Last gear and wheel axle, for the drive of a 3 kg floor robot. Zero is the gear case's inboard face, plus is outward.

It is driven by a 12-tooth pinion, module 0.8, 20°, profile shift +0.3, whose axis is 22.4 mm away and whose teeth run from 9.4 to 15.0. The ratio is 12:44. A ball bearing 8 × 16 × 5 sits from −0.8 to 4.2. A nylon cover offers a Ø6.7 bore from 15.2 to 17.6. The wheel's hub slides on from the inboard side with a socket Ø7.5, 5.7 across two flats, from −0.8 to −11.0, its mouth widened to Ø8.2 as far as −1.4, and is held by a 2.9 × 9.5 tapping screw that reaches 7.5 mm into the axle.

Torque is 0.15 N m rated and 0.7 at stall, at 89 rpm. Up to 30 N press on the wheel at −9.5. The case is greased. Yearly need: 120,000.

Moulding gear and axle in one piece saves a joint that would have to carry 0.7 N m. Acetal suits both the teeth and the plain journal in the nylon cover.

The gear has 44 teeth with a shift of −0.3, to match the pinion. They are 5 mm wide, from 9.8 to 14.8; at stall they carry 0.7 / 0.0176 = 40 N. Recesses on both sides leave a 2.2 mm web, so that thick sections don't sink and pull the teeth out of round.

A shoulder at 4.2 meets the bearing, whose seat starts at Ø8.04 for a light press. Beyond it the axle is Ø7.4 with flats 5.6 apart, which turn the hub. The wheel's 30 N act 8.7 mm from the bearing: 261 N mm on about 31 mm³ is 8.5 MPa.

On the other side a Ø6.5 journal runs to 17.6. A Ø3.8 core hollows the hub from there, and a tapered pilot hole, 9.8 deep, takes the screw. About 2 mm stays solid between them.

The part in build123d (millimetres):

```python
"""Output gear."""

from math import acos, cos, degrees, pi, radians, sin, tan
from build123d import *

DRAFT = 0.6
LEAN = tan(radians(DRAFT))
PILOT = 2.35
GRIP = 0.04  # interference of seats whose piece is also keyed, knurled or shut in
SIDES = (1, -1)  # right, left
STAGES = ((0.5, 12, 48), (0.6, 12, 48), (0.8, 12, 44))  # module, pinion teeth, wheel teeth
SHIFT, BACKLASH = 0.3, 0.15
ARM_W = 17
BEARING_W = -0.8
AXLE_END = -10.8


def polar(r, angle, x=0, y=0):
    return x + r * cos(radians(angle)), y + r * sin(radians(angle))


def rect(x0, x1, y0, y1, r=0):
    with BuildSketch() as sketch:
        with Locations(((x0 + x1) / 2, (y0 + y1) / 2)):
            RectangleRounded(abs(x1 - x0), abs(y1 - y0), r) if r else Rectangle(abs(x1 - x0), abs(y1 - y0))
    return sketch.face()


def disc(d, x=0, y=0):
    with BuildSketch() as sketch:
        with Locations((x, y)):
            Circle(d / 2)
    return sketch.face()


def upward(face):
    return face if face.normal_at().Z > 0 else Face(Wire([e.reversed() for e in face.outer_wire().order_edges()[::-1]]))


def outline(*corners):
    area = sum(a[0] * b[1] - b[0] * a[1] for a, b in zip(corners, corners[1:] + corners[:1]))
    return Face(Wire.make_polygon(corners if area > 0 else corners[::-1]))


def flatted(d, across):
    return (disc(d) & rect(-d, d, -across / 2, across / 2)).face()


def gear(module, teeth, shift):
    """Involute teeth of 20 degrees. A pinion has a tooth on +X, a wheel a gap."""
    pitch_r, pressure = module * teeth / 2, radians(20)
    base, tip, root = pitch_r * cos(pressure), pitch_r + module * (1 + shift), pitch_r - module * (1.25 - shift)
    involute = lambda a: tan(a) - a
    half = lambda r: degrees((pi / 2 + 2 * shift * tan(pressure) - BACKLASH / 2) / teeth + involute(pressure) - involute(acos(min(base / r, 1))))
    foot, edges = max(base, root), []
    for k in range(teeth):
        at = (k + (shift < 0) / 2) * 360 / teeth
        for s in SIDES:
            edges.append(Edge.make_three_point_arc(*(polar(r, at + s * half(r)) for r in (foot, (foot + tip) / 2, tip))))
            if foot > root:
                edges.append(Edge.make_line(polar(root, at + s * half(foot)), polar(foot, at + s * half(foot))))
        edges.append(Edge.make_line(polar(tip, at - half(tip)), polar(tip, at + half(tip))))
        edges.append(Edge.make_line(polar(root, at + half(foot)), polar(root, at + 360 / teeth - half(foot))))
    return upward(Face(Wire(edges)))


def drawn(face, z0, z1, draft=DRAFT, on=Plane.XY):
    face, rise = upward(face), (0, 0, abs(z1 - z0))
    solid = Solid.extrude_taper(face, rise, draft) if draft else Solid.extrude(face, rise)
    return on * (Pos(0, 0, z0) * (solid if z1 > z0 else solid.mirror(Plane.XY)))


def turned(*profile, start=0, arc=360):
    """A profile of (r, z) revolved about Z."""
    return Rot(0, 0, start) * Solid.revolve(Plane.XZ * outline(*profile), arc, Axis.Z)


def many(faces):
    return faces if isinstance(faces, list) else [faces]


def pad(faces, z0, z1, draft=DRAFT, on=Plane.XY):
    add([drawn(f, z0, z1, draft, on) for f in many(faces)])


def pocket(faces, z0, z1, draft=DRAFT, on=Plane.XY):
    add([drawn(f, z0, z1, draft, on) for f in many(faces)], mode=Mode.SUBTRACT)


def cut(solids):
    add(solids, mode=Mode.SUBTRACT)


def bore(d, points, z0, z1, lead=0.3, on=Plane.XY, lean=0):
    """Holes from z0 to z1, with a lead-in chamfer at z0."""
    way = 1 if z1 > z0 else -1
    tool = turned((0, z0), (d / 2 + lead, z0), (d / 2, z0 + way * lead), (d / 2 - lean * abs(z1 - z0), z1), (0, z1))
    cut([on * (Pos(*p) * tool) for p in points])


def pilot(d, points, z0, z1, on=Plane.XY):
    """Drafted holes for tapping screws."""
    bore(d, points, z0, z1, on=on, lean=LEAN)


def peg(d, points, z0, z1, lead=0.3, on=Plane.XY):
    """Straight pegs from z0 to z1, chamfered at the tip."""
    way = 1 if z1 > z0 else -1
    tool = turned((0, z0), (d / 2, z0), (d / 2, z1 - way * lead), (d / 2 - lead, z1), (0, z1))
    add([on * (Pos(*p) * tool) for p in points])


ORIGIN = [(0, 0)]

shoulder = BEARING_W + 5
with BuildPart() as wheel:
    pad(gear(STAGES[2][0], STAGES[2][2], -SHIFT), 9.8, 14.8, 0)
    cut([turned((5.25, 9.8), (14.2, 9.8), (14.1, 11.2), (5.35, 11.2)), turned((4.4, 14.8), (14.2, 14.8), (14.1, 13.4), (4.5, 13.4))])
    pad(disc(10.5), 9.8, shoulder)
    pad(disc(8 + GRIP), shoulder, BEARING_W - 0.4)  # in a bearing 688
    pad(flatted(7.4, 5.6), BEARING_W, AXLE_END)
    peg(6.5, ORIGIN, 14.8, ARM_W + 0.6)
    pocket(disc(3.8), ARM_W + 0.6, 1)
    pilot(PILOT, ORIGIN, AXLE_END, -1)

result = wheel.part
```
